Fixed body of a small gimbal motor; it carries the wound core and both shaft bearings. Datum: mounting face, depths in mm below it, x through the wider hole pair.
- Bracket: four M3 screws entering 4 mm, pairs 19 apart on x and 16 on y.
- Front bearing 8 × 4, flush with the face. Rear bearing 7 × 3, far side at 14.8, free to slide.
- Between them, a spring 6.2 across and 6 long, then a 6.9 × 0.3 shim that must stop after 0.3 travel.
- Core from 7.1 to 14.8: bore 9.0 with a flat 4.235 from the axis, toward +y. Coils and joints reach up to 4.1.
- Turning ring, 27.8 across, starts at 7.0; keep 0.5 clear.
- Leads in a 1.3 sleeve exit at −45°, rising 20°.
- Knock: 130 N front, 80 N rear.
- Bright metallic orange. 20,000 a year.

Bright anodising and close bearing seats call for 6061-T6, turned from bar, with each seat bored from its own end. Holes, flat and window are milled.

- The plate is 3.3 mm thick. Less the countersink, that leaves 2.95 mm of M3 thread and clears the coil joints.
- One 1.5 mm web carries the front bearing on one side and the spring on the other.
- The rear seat is 7.01 mm, so the ring slides. It is 3.6 mm deep: bearing, shim and 0.3 mm of travel.
- The tube is 8.93 mm across, with a flat at 4.2 mm, which leaves 0.035 mm for glue. A 10.2 mm collar stops the core.
- The knock bends the tube at its relief, 8.3 mm outside and 6.4 mm inside: 80 N × 6.2 mm gives 14 MPa.
- A 1 mm skirt covers the coil ends and stops at 6.5 mm.
- The tilted sleeve needs 1.75 mm of height in that wall, so the window is 2 × 2 mm.

The part in build123d (millimetres):

```python
"""Base. Mounting plate, skirt and bearing tube in one; the origin is the middle of the mounting face."""

from math import cos, radians, sin
from build123d import *

BODY_D = 27.8
CAP_H = 2.5
RING_H = 11.0
RUNNING_GAP = 0.5
BASE_H = 6.5
EDGE, SMALL_EDGE = 0.3, 0.15  # chamfers and lead-ins
FACE_Z = CAP_H + RING_H + RUNNING_GAP + BASE_H  # from the motor's far end, as CORE_Z is, to the mounting face, which is z = 0 here
MOUNT_X, MOUNT_Y = 19.0, 16.0
MOUNT_THREAD = 3.0
MOUNT_SINK_D = 3.7
MOUNT_HOLES = [(MOUNT_X / 2, 0), (0, MOUNT_Y / 2), (-MOUNT_X / 2, 0), (0, -MOUNT_Y / 2)]
PLATE_T = 3.3
EXIT_ANGLE = -45.0
WINDOW_W, WINDOW_H = 2.0, 2.0
WINDOW_DEPTH = 2.0  # its middle, under the mounting face
WINDOW_R = 0.5  # the cutter's corners
CHANNEL_FROM = 8.0  # radius at which the channel under the plate starts
CHANNEL_DEPTH = WINDOW_DEPTH - WINDOW_H / 2
FRONT_D, FRONT_W = 8.0, 4.0  # 693ZZ
REAR_D, REAR_W = 7.0, 3.0  # 683ZZ
SHEETS, SHEET_T = 22, 0.35
CORE_BORE = 9.0
CORE_Z, CORE_H = 5.7, SHEETS * SHEET_T
SKIRT_BORE = 25.8
CORE_PLAY = 0.07  # room for glue in the core's punched bore
TUBE_D, TUBE_BORE = CORE_BORE - CORE_PLAY, 5.0
TUBE_DEPTH = FACE_Z - CORE_Z
FLAT_AT, FLAT_ANGLE = 4.2, 90.0  # a flat on the tube and in the core's bore turns the leads toward the window
COLLAR_D, COLLAR_DEPTH = 10.2, TUBE_DEPTH - CORE_H  # the core's stop
RELIEF_D, RELIEF_W = 8.3, 0.6
BEARING_FIT = 0.01
FRONT_SEAT, REAR_SEAT = FRONT_D - BEARING_FIT, REAR_D + BEARING_FIT
SPRING_D = 6.2
SPRING_FITTED = 6.0
SHIM_T = 0.3
REAR_FLOAT = 0.3  # a harder pull brings the shim to a stop before the running gap closes
REAR_SEAT_L = REAR_W + SHIM_T + REAR_FLOAT
POCKET_D, POCKET_L = SPRING_D + 0.2, REAR_W + SHIM_T + SPRING_FITTED  # from the tube's end
OUTWARD = (Align.MIN, Align.CENTER)


def polar(radius, angle, z):
    return (radius * cos(radians(angle)), radius * sin(radians(angle)), z)


def radial_plane(angle, radius, z):
    """A plane that faces outward at that angle."""
    return Plane(polar(radius, angle, z), x_dir=polar(1, angle + 90, 0), z_dir=polar(1, angle, 0))


def turned(*outline):
    """Half section of a round piece, from its (diameter, height) corners."""
    with BuildSketch(Plane.XZ) as section:
        with BuildLine():
            Polyline([(d / 2, z) for d, z in outline], close=True)
        make_face()
    return section.sketch


def rims(part, *circles):
    """The round edges about z that have these (diameter, height)."""
    return [edge for edge in part.edges().filter_by(GeomType.CIRCLE) for d, z in circles
            if abs(2 * edge.radius - d) < 1e-4 and (edge.arc_center - Vector(0, 0, z)).length < 1e-4]


with BuildPart() as base:
    revolve(turned((FRONT_SEAT, 0), (BODY_D, 0), (BODY_D, -BASE_H), (SKIRT_BORE, -BASE_H), (SKIRT_BORE, -PLATE_T),
                   (COLLAR_D, -PLATE_T), (COLLAR_D, -COLLAR_DEPTH), (RELIEF_D, -COLLAR_DEPTH),
                   (RELIEF_D, -COLLAR_DEPTH - RELIEF_W), (TUBE_D, -COLLAR_DEPTH - RELIEF_W), (TUBE_D, -TUBE_DEPTH),
                   (REAR_SEAT, -TUBE_DEPTH), (REAR_SEAT, REAR_SEAT_L - TUBE_DEPTH), (POCKET_D, REAR_SEAT_L - TUBE_DEPTH),
                   (POCKET_D, POCKET_L - TUBE_DEPTH), (TUBE_BORE, POCKET_L - TUBE_DEPTH),
                   (TUBE_BORE, -FRONT_W), (FRONT_SEAT, -FRONT_W)), Axis.Z)
    chamfer(rims(base, (BODY_D, 0), (COLLAR_D, -COLLAR_DEPTH), (TUBE_D, -TUBE_DEPTH), (REAR_SEAT, -TUBE_DEPTH)), EDGE)
    chamfer(rims(base, (FRONT_SEAT, 0), (BODY_D, -BASE_H)), SMALL_EDGE)
    # The core's flat runs out into the relief
    with BuildSketch(Plane.XY.offset(-TUBE_DEPTH)):
        with PolarLocations(FLAT_AT, 1, start_angle=FLAT_ANGLE):
            Rectangle(TUBE_D / 2, TUBE_D, align=OUTWARD)
    extrude(amount=CORE_H - RELIEF_W / 2, mode=Mode.SUBTRACT)
    with Locations(*MOUNT_HOLES):
        CounterSinkHole(MOUNT_THREAD / 2, MOUNT_SINK_D / 2, PLATE_T, counter_sink_angle=90)
    # Channel under the plate and window in the wall, for the leads and their sleeve
    with BuildSketch(Plane.XY.offset(-PLATE_T)):
        with Locations(polar((SKIRT_BORE / 2 + CHANNEL_FROM) / 2, EXIT_ANGLE, 0)):
            SlotOverall(SKIRT_BORE / 2 - CHANNEL_FROM, WINDOW_W, rotation=EXIT_ANGLE)
    extrude(amount=PLATE_T - CHANNEL_DEPTH, mode=Mode.SUBTRACT)
    with BuildSketch(radial_plane(EXIT_ANGLE, BODY_D / 2, -WINDOW_DEPTH)):
        RectangleRounded(WINDOW_W, WINDOW_H, WINDOW_R)
    extrude(amount=-(BODY_D - SKIRT_BORE + WINDOW_W) / 2, mode=Mode.SUBTRACT)

result = base.part
```
